Twenty-four paint tubes, 16 mm across, 82 mm long and 20 g each, with 10 mm caps and flat tails 21 mm wide, must stay put in the top compartment of a carried case, even on end, and still lift out by hand. The compartment's floor is 230 x 320 mm; a loose 3 mm board may lie on the tubes, and the lid's fittings come down to 28 mm above the floor. Near one end a pivot screw on each long wall narrows the width to 205.8 mm from 8 mm upwards, and the holder goes in after these screws; 20,000 a year.

Twenty-four shaped seats in one thin piece suit vacuum forming: one cheap tool, and a polystyrene sheet drawn down to about 0.8 mm. It needs draft, 5 degrees on the walls, and no undercuts.

The tubes lie in two rows of twelve at 23.5 mm pitch, which clears their 21 mm tails. The caps point to a middle well, where fingers can lift them. The troughs' bottoms are 8 mm up, so the tubes' tops are at 24 mm and a board on them at 27 mm, 1 mm under the lid's fittings.

Teeth between the troughs grip each tube. Their gap is 14.7 mm at the root and about 15 mm at the tube's middle, a pinch of 0.5 mm a side. They have only 1 degree of draft, so the grip hardly fades upwards.

The body is 206 mm wide at its foot and 204.6 mm at 8 mm height, so it passes between the pivot screws. A 2 mm flange and the well's bottom give faces for glue. The flange makes the tray 210 mm wide, too wide to drop between the screws, so the tray goes in tilted by about 6 degrees, the screws' end first, and its flange slides in below them.

The part in FreeCAD (millimetres):

```python
"""Paint tray."""

import math

import FreeCAD as App
import Part
from FreeCAD import Vector

SIDES = (-1, 1)
TRAY_W, TRAY_L, TRAY_H, TRAY_EDGE_R = 206, 314, 15, 1.8
TRAY_T, TRAY_DRAFT, TRAY_R, TRAY_FLANGE = 0.8, 5, 8, 2
TROUGH_R, TROUGH_L, TROUGH_D, TROUGH_X = 10, 84, 7, 56.5
WELL_W, WELL_L = 52, 294  # a well under the caps, whose bottom lies on the floor
GRIP_W, TOOTH_DRAFT = 14.7, 1  # teeth between the troughs pinch each tube behind its shoulder
TOOTH_L, TOOTH_H, TOOTH_R, TOOTH_X = 26, 12, 3, 42
TUBES = 12
TUBE_PITCH = 23.5
TUBE_Y = 137
TUBE_PLACES = [(s, TUBE_Y - k * TUBE_PITCH) for s in SIDES for k in range(TUBES)]


def rounded_rect(width, length, radius, z=0):
    """A rectangle with rounded corners."""
    x, y = width / 2 - radius, length / 2 - radius
    arcs = [
        Part.makeCircle(radius, Vector(cx, cy, z), Vector(0, 0, 1), 90 * i, 90 * i + 90)
        for i, (cx, cy) in enumerate([(x, y), (-x, y), (-x, -y), (x, -y)])
    ]
    edges = []
    for i, arc in enumerate(arcs):
        edges += [Part.makeLine(arcs[i - 1].Vertexes[-1].Point, arc.Vertexes[0].Point), arc]
    return Part.Wire(edges)


def drafted_block(width, length, radius, height, draft):
    """A block with rounded corners, whose sides lean in by the draft angle."""
    d = height * math.tan(math.radians(draft))
    bottom = rounded_rect(width, length, radius)
    top = rounded_rect(width - 2 * d, length - 2 * d, radius - d, height)
    return Part.makeLoft([bottom, top], True, True)


def fillet_top(shape, radius):
    """Round all edges of the highest face."""
    top = max(shape.Faces, key=lambda f: f.CenterOfMass.z)
    return shape.makeFillet(radius, top.Edges)


def tray_form(wall):
    """The tray's solid shape, less a skin of this thickness."""
    r, end = TROUGH_R + wall, TROUGH_L / 2 + wall
    c = r * math.sqrt(0.5)
    profile = Part.Wire([
        Part.Arc(Vector(-end, 0, 0), Vector(-end + r - c, 0, c), Vector(-end + r, 0, r)).toShape(),
        Part.makeLine(Vector(-end + r, 0, r), Vector(end - r, 0, r)),
        Part.Arc(Vector(end - r, 0, r), Vector(end - r + c, 0, c), Vector(end, 0, 0)).toShape(),
        Part.makeLine(Vector(end, 0, 0), Vector(-end, 0, 0)),
    ])
    trough = Part.Face(profile).revolve(Vector(0, 0, 0), Vector(1, 0, 0), 360)
    troughs = [
        trough.translated(Vector(s * TROUGH_X, y, TRAY_H - TROUGH_D + TROUGH_R))
        for s, y in TUBE_PLACES
    ]
    tooth = drafted_block(
        TOOTH_L - 2 * wall, TUBE_PITCH - GRIP_W - 2 * wall, TOOTH_R - wall, TOOTH_H, TOOTH_DRAFT
    )
    tooth = fillet_top(tooth, TRAY_EDGE_R - wall)
    teeth = [
        tooth.translated(Vector(s * TOOTH_X, TUBE_Y - (k - 0.5) * TUBE_PITCH, TRAY_H - TROUGH_D - wall))
        for s in SIDES
        for k in range(TUBES + 1)
    ]
    well = drafted_block(WELL_W + 2 * wall, WELL_L + 2 * wall, TOOTH_R + wall, TRAY_H, -TRAY_DRAFT)
    form = drafted_block(
        TRAY_W - 2 * wall, TRAY_L - 2 * wall, TRAY_R - wall, TRAY_H - wall, TRAY_DRAFT
    )
    form = form.cut(well).cut(troughs)
    return fillet_top(form, TRAY_EDGE_R - wall).fuse(teeth)


outside, inside = tray_form(0), tray_form(TRAY_T)
width, length = TRAY_W + 2 * TRAY_FLANGE, TRAY_L + 2 * TRAY_FLANGE
flange = Part.makeBox(width, length, TRAY_T, Vector(-width / 2, -length / 2, 0))
result = flange.fuse(outside).cut(inside).removeSplitter()
Part.show(result)
```
